A robot hangs by a wheel on a wire. This part links the wheel's frame to the arm tube below and surrounds the wheel motor.

Datum: axle axis z, y up; z = 0 at the motor sleeve's shoulder.
- Motor 42 across, passing right through, with 2.4 mm wires beside it.
- Sleeve spigot 54 × 9.5, O-ring at z 6.5, M3 grubs at ±x, z 3.
- Frame at z 50: boss 48 × 2, M4 screws at (±23.8, ±13.75), 7.4 of thread.
- Arm tube from below at z 25: end 34.5 × 30, its end face at y −38; 6 mm pins along x at y −53; 20 mm socket above it, open to the motor space.
- Junction box at x 31: M3 at y −25, z 7 and 43; wires through at y −26.5, z 25.
- A 24 mm motor tube passes at (43.5, 4).
- 490 N upward, 96 mm from the tube's axis.
- Rain; ten yearly.

The load's offset puts 490 × 0.096 = 47 N m into the tube's seat, so barrel and neck are one piece of 6061-T6, milled from a block.

The barrel's 48 mm bore leaves 3 mm round the motor for its wires and also centres the frame's boss. Outside it is 62 mm: the neighbouring motor tube passes 0.7 mm away. That still leaves 1.5 mm on each side of the M4 threads. At the sleeve's end the bore opens to 54 with a 1 mm lead-in for the O-ring. On its way to z 6.5 the ring crosses the two grub holes. Its 1.5 mm cord, squeezed to 1.2, springs 0.3 mm out into them, and a sharp inner edge would cut it there. Both edges are therefore broken by 0.4 mm: 0.5 would run into the lead-in. The grubs keep 3.6 mm of thread.

The underside is squared off to y = −34, which gives the junction box a flat and the neck a broad root. The neck is 42 mm across, 3.75 mm of wall round a 30 mm deep seat. Its pin hole runs along x, and a 20 mm hole carries the socket and wires up into the barrel.

The sleeve's seat and the motor bore are cut in one set-up.

The model, in CadQuery:

```python
"""Front head housing."""

import math
import cadquery as cq

PITCH = {2: 0.4, 3: 0.5, 4: 0.7, 5: 0.8, 6: 1, 8: 1.25}
LEAD_IN = 0.5
UP = (0, 0, 1)
DOWN = (0, 0, -1)
RIGHT = (1, 0, 0)
FRONT = (0, -1, 0)
OFFSET = 96
TUBE_SEAT = 30
TUBE_END = 34.5
PIN_D = 6
BARREL_D, BARREL_L, BARREL_BORE, BARREL_FOOT, BARREL_PCD, NECK_D, NECK_DROP = 62, 50, 48, 34, 55, 42, 68
CAN_SPIGOT = 54
CAN_SEAT = 10
GRUB_EDGE = 0.4  # breaks the grub holes' inner edges, which the sleeve's O-ring crosses
HOOD_L = 116
INNER_T = 13
INNER_FACE = -HOOD_L / 2 - INNER_T
NECK_HOLE = 20
JUNCTION = (44, 18, 14)
JUNCTION_SCREWS = 36
JUNCTION_WAY = -26.5
JUNCTION_WAY_D = 7


def facing(points, way=UP):
    """A place at each point, with its z pointing the given way: out of the face that is drilled, or along the neck."""
    return [cq.Plane(origin=point, normal=way) for point in points]


def drill(body, points, way, d, depth):
    for plane in facing(points, way):
        body = body.cut(cq.Workplane(plane).circle(d / 2).extrude(-depth))
    return body


def seat(body, points, way, d, depth, lead_in=LEAD_IN):
    """A bore with a lead-in chamfer."""
    body = drill(body, points, way, d, depth)
    for plane in facing(points, way):
        body = body.cut(cq.Solid.makeCone(d / 2 + lead_in, d / 2, lead_in, plane.origin, plane.zDir * -1))
    return body


def tap(body, points, way, m, depth):
    """A blind thread, with its core hole two and a half pitches deeper."""
    body = drill(body, points, way, m, depth)
    return drill(body, points, way, m - PITCH[m], depth + 2.5 * PITCH[m])


def at_height(points, z):
    return [(p[0], p[1], z) for p in points]


BARREL_SCREWS = [(x * BARREL_PCD / 2 * math.cos(math.radians(30)), y * BARREL_PCD / 4) for x in (-1, 1) for y in (-1, 1)]
BARREL_END, CAN_SCREW_Z, JUNCTION_Y = INNER_FACE - BARREL_L, 3, JUNCTION[1] / 2 - BARREL_FOOT


def make_head_housing_front():
    """Surrounds the wheel motor, which the wheel's frame holds, and takes the tube in its neck; z = 0 is the face toward the motor sleeve."""
    r, neck = BARREL_D / 2, -OFFSET - BARREL_END
    housing = (
        cq.Workplane("XY")
        .moveTo(r, 0)
        .threePointArc((0, r), (-r, 0))
        .lineTo(-r, 10 - BARREL_FOOT)
        .lineTo(8 - r, -BARREL_FOOT)
        .lineTo(r, -BARREL_FOOT)
        .close()
        .extrude(BARREL_L)
    )
    housing = housing.union(
        cq.Workplane("XZ", origin=(0, -BARREL_FOOT, neck)).circle(NECK_D / 2).extrude(NECK_DROP - BARREL_FOOT)
    )
    housing = housing.faces("<Y").edges().chamfer(1.5)
    housing = seat(housing, [(0, 0, BARREL_L)], UP, BARREL_BORE, BARREL_L)
    housing = seat(housing, [(0, 0, 0)], DOWN, CAN_SPIGOT, CAN_SEAT, 1)
    housing = seat(housing, [(0, -NECK_DROP, neck)], FRONT, TUBE_END, TUBE_SEAT)
    housing = drill(housing, [(0, -NECK_DROP, neck)], FRONT, NECK_HOLE, NECK_DROP)
    housing = tap(housing, at_height(BARREL_SCREWS, BARREL_L), UP, 4, 9)
    housing = drill(housing, [(r, JUNCTION_WAY, neck)], RIGHT, JUNCTION_WAY_D, r)
    housing = tap(housing, [(r, JUNCTION_Y, neck + side * JUNCTION_SCREWS / 2) for side in (-1, 1)], RIGHT, 3, 7)
    housing = drill(housing, [(NECK_D / 2, TUBE_SEAT / 2 - NECK_DROP, neck)], RIGHT, PIN_D, NECK_D)
    for side in (-1, 1):  # cut from inside the bore, so that the broken edge follows its round
        housing = seat(
            housing, [(side * (CAN_SPIGOT / 2 - GRUB_EDGE), 0, CAN_SCREW_Z)], (-side, 0, 0), 3, BARREL_D / 2, 2 * GRUB_EDGE
        )
    return housing


result = make_head_housing_front()
```
